Inside a winding machine's sliding column, a 10.7 kg servo motor drives the head's belt, and this plate carries the motor between two side walls 144 mm apart, which are 20 mm thick and may be drilled to suit. The motor comes from behind with a 130 mm square flange, a spigot 110 mm across and 6 mm high and four 9 mm holes on a 145 mm circle; its belt pulls down with up to 1,800 N, 51 mm in front of the flange and partly borne by a second bearing, and the column's roof lies 77 mm above the motor's axis. The plate's lower edge is also the head's upper stop, where a 20 mm buffer strikes 75 mm below the axis, 44 mm to the right and 6 mm in front of the flange, with up to 3,080 N; the yearly need is 100.

One plate does two jobs here: it centres the motor and it stops the head. It measures 144 × 152 × 12 mm, fills the width between the walls, and ends below in a straight edge 75 mm under the axis, with the middle of its thickness in line with the buffer.

A 110 mm bore takes the motor's spigot. The four M8 threads go right through, which gives them 12 mm, one and a half times their diameter.

The plate hangs on two M6 screws in each side edge. Level with the axis only 17 mm of metal is left beside the bore, too little for a thread drilled 16 mm deep. I put the threads 33 mm above and below it, where the bore has curved away and almost 9 mm remains between it and the drilling. The buffer strikes right of the middle, so each right-hand screw takes about 3,080 × 116 / 144 / 2 = 1,240 N.

The column moves with the slide, so the plate is 6061, about 0.4 kg. It is milled, bored, tapped and anodised.

The model, in CadQuery:

```python
"""Motor plate.

The origin lies at the foot of the column's walls, midway between their front edges, with x to the right, y to the rear and z up.
The motor's axis is at z = 442, and its flange seats on y = 80.
"""

import cadquery as cq

BOTH = (-1, 1)
Z_RAIL_X = 82
SIDE_T = 20
SIDE_H = 519
COLUMN_IN = Z_RAIL_X - SIDE_T / 2
MOTOR_PLATE_Y = 68
MOTOR_PLATE_T = 12
BELT_PITCH = 5
BELT_TEETH = 200
PULLEY_TEETH = 36
BELT_SPAN = (BELT_TEETH - PULLEY_TEETH) * BELT_PITCH / 2
IDLER_Z = 32
DRIVE_Z = IDLER_Z + BELT_SPAN
MOTOR_PLATE_Z = DRIVE_Z - 75
PITCH = {3: 0.5, 4: 0.7, 5: 0.8, 6: 1, 8: 1.25, 10: 1.5, 12: 1.75, 16: 2}


def tapped(workplane, points, m, depth):
    """Blind threads, with the core drill two pitches deeper."""
    return (
        workplane
        .pushPoints(points).circle(m / 2).extrude(depth)
        .pushPoints(points).circle((m - PITCH[m]) / 2).extrude(depth + 2 * PITCH[m])
    )


def make_motor_plate():
    plate = (
        cq.Workplane("XZ", origin=(0, MOTOR_PLATE_Y + MOTOR_PLATE_T, DRIVE_Z))
        .moveTo(0, (MOTOR_PLATE_Z + SIDE_H) / 2 - DRIVE_Z)
        .rect(2 * COLUMN_IN, SIDE_H - MOTOR_PLATE_Z)
        .extrude(MOTOR_PLATE_T)
    )
    motor_holes = (
        cq.Workplane("XZ", origin=(0, MOTOR_PLATE_Y + MOTOR_PLATE_T, DRIVE_Z))
        .circle(110 / 2)  # servo 130 input
        .polarArray(145 / 2, 45, 360, 4)
        .circle(8 / 2)
        .extrude(MOTOR_PLATE_T)
    )
    side_holes = tapped(
        cq.Workplane("YZ", origin=(-COLUMN_IN, MOTOR_PLATE_Y + MOTOR_PLATE_T / 2, DRIVE_Z)),
        [(0, k * 33) for k in BOTH],
        6,
        14,
    )
    return plate.cut(motor_holes).cut(side_holes).cut(side_holes.mirror("YZ"))


result = make_motor_plate()
```
